After each cycle, steam pressure has to push the water out of a 280 mm wide pot through a valve high on its wall, and this piece brings the water up to it, leaving no more than half a litre behind. The valve offers a flat facing down, 190 mm above the pot's floor, tapped M8×0.75 for 6.5 mm, with a 2 mm locknut to bear on it; the hole's centre is 15.5 mm from the pot's wall and 14.5 mm from a container inside. The valve's own bore is 5 mm, the water reaches 131 °C, and 1,500 are made a year.

Half a litre in a 280 mm pot is 8.1 mm deep, so the tube must end lower than that but not on the floor. At 188 mm long, with 5.2 mm screwed into the valve, it ends 7.2 mm above the floor and leaves 0.44 litre when the pot stands level.

It is 304 stainless, cut to length and threaded on a lathe, and needs no coating inside or out. The 8 mm outside takes the M8×0.75 thread directly. The 5 mm bore matches the valve's and still leaves about 1 mm of wall under the thread.

The thread is 9 mm long: 5.2 mm for the valve, 2 mm for the locknut and a little over. The locknut fixes the depth, so the tube need not bottom in its hole.

The model, in CadQuery:

```python
"""Dip tube."""

import cadquery as cq

DIP_D = 8
DIP_BORE = 5
DIP_L = 188

result = cq.Workplane("XY").circle(DIP_D / 2).circle(DIP_BORE / 2).extrude(DIP_L)
```
